Four C cells keep a robot's position counts, and a fitter opens their box on the base by hand tools in a dusty weld shop. Seen from the centre of the box's rim, the opening is 56.6 mm square, the cells (26 × 50 mm) stand on a 27.8 mm square with their ends 4 mm below the rim, those at bottom left and top right with plus toward the rim, and M4 threads lie 36 mm to the left and right, beginning 8 mm below the rim, under hollow posts of the box that reach up to it. The closure carries two contact plates, each joining the two cells on one side, left or right, and gripping pegs 27.8 mm apart; a reversed cell must make no contact, the cells' upper halves must not touch across the middle, where the box's own low wall ends 36 mm below the rim, and 2,000 are needed a year.

Contacts, guards and dividers all belong on one insulating piece, and 2,000 a year carry a mould. I choose ABS, gated on the outer side.

The cover is a 2 mm plate, about 82 × 76 mm, with a field raised by 1.5 mm that stiffens it. The field is cut away round the two screw holes, so the heads bear on the flat plate.

Inside, four pegs of 3 mm hold the contact plates. Beside each plus contact stand two posts, 4.8 mm high against the contact's 4 mm. The pip of a cell passes between them, but the flat end of a reversed one stops 0.8 mm short. The other two cells have their plus contacts on the box's floor, where the box has the same posts.

Two ribs reach 34 mm down, which stays 2 mm above the box's low wall, and separate the upper halves of the left and right cells. They taper from 1.8 to 1.0 mm, so they leave the mould easily.

CAD program (CadQuery, mm):

```python
"""Battery cover. The box's rim lies at z = 8, and Z points out of the box; seen from outside, X points right and Y to the top."""

import cadquery as cq

DRAFT = 1.5
CLEARANCE = {3: 3.4, 4: 4.5, 5: 5.5, 6: 6.6, 8: 9, 10: 11, 12: 13.5, 16: 18}


def grid(us, vs):
    return [(u, v) for u in us for v in vs]


BATTERY_COVER_BOLTS = [(-36, 0), (36, 0)]
CELL_PITCH = 27.8
HOLDER_WALL = 2.5
HOLDER_RIM = 8
CONTACT = 4
CELLS = grid((-CELL_PITCH / 2, CELL_PITCH / 2), (-CELL_PITCH / 2, CELL_PITCH / 2))
PLUS_DOWN = (1, 2)  # the cells whose plus end lies on the floor


def plus_guards(centre, floor):
    """Two posts beside a plus contact: the pip passes between them, and the flat end of a reversed cell stops short"""
    x, y = centre
    posts = cq.Workplane("XY")
    for side in (-1, 1):
        post = (
            cq.Workplane("XZ", origin=(x + 10.5 * side, y, floor))
            .polyline([(0, 0), (1.3, 0), (1.1, -CONTACT - 0.8), (0, -CONTACT - 0.8)])
            .close()
            .revolve(360, (0, 0, 0), (0, 1, 0))
        )
        posts = posts.add(post)
    return posts.combine()


half, top = [(30, -38), (31, -31), (41, -29), (41, 29), (31, 31), (30, 38)], 10


def field(side, edge):
    right = [(side, -edge), (side, -14), (side - 12, -2), (side - 12, 2), (side, 14), (side, edge)]
    return right + [(-x, -y) for x, y in right]


rim = cq.Workplane("XY", origin=(0, 0, HOLDER_RIM))
corners = half + [(-x, -y) for x, y in half]
plate = cq.Sketch().polygon(corners + corners[:1]).vertices().fillet(1.5)

cover = rim.placeSketch(plate).extrude(top - HOLDER_RIM, taper=DRAFT)
cover = cover.union(
    cq.Workplane("XY", origin=(0, 0, top))
    .polyline(field(40.5, 28)).close()
    .workplane(offset=1.5)
    .polyline(field(40.2, 22)).close()
    .loft(ruled=True)
)
cover = cover.union(
    cq.Workplane("XY", origin=(0, 0, HOLDER_RIM - 2)).pushPoints(CELLS).circle(3 / 2).extrude(2)
)
for centre in (centre for k, centre in enumerate(CELLS) if k not in PLUS_DOWN):
    cover = cover.union(plus_guards(centre, HOLDER_RIM))
for _, y in CELLS[:2]:
    cover = cover.union(
        cq.Workplane("XY", origin=(0, y, HOLDER_RIM - 34))
        .rect(1, 18)
        .workplane(offset=34)
        .rect(1.8, 20)
        .loft(ruled=True)
    )
cover = cover.cut(
    cq.Workplane("XY", origin=(0, 0, HOLDER_RIM))
    .pushPoints(BATTERY_COVER_BOLTS)
    .circle(CLEARANCE[4] / 2)
    .extrude(HOLDER_WALL)
)

result = cover
```
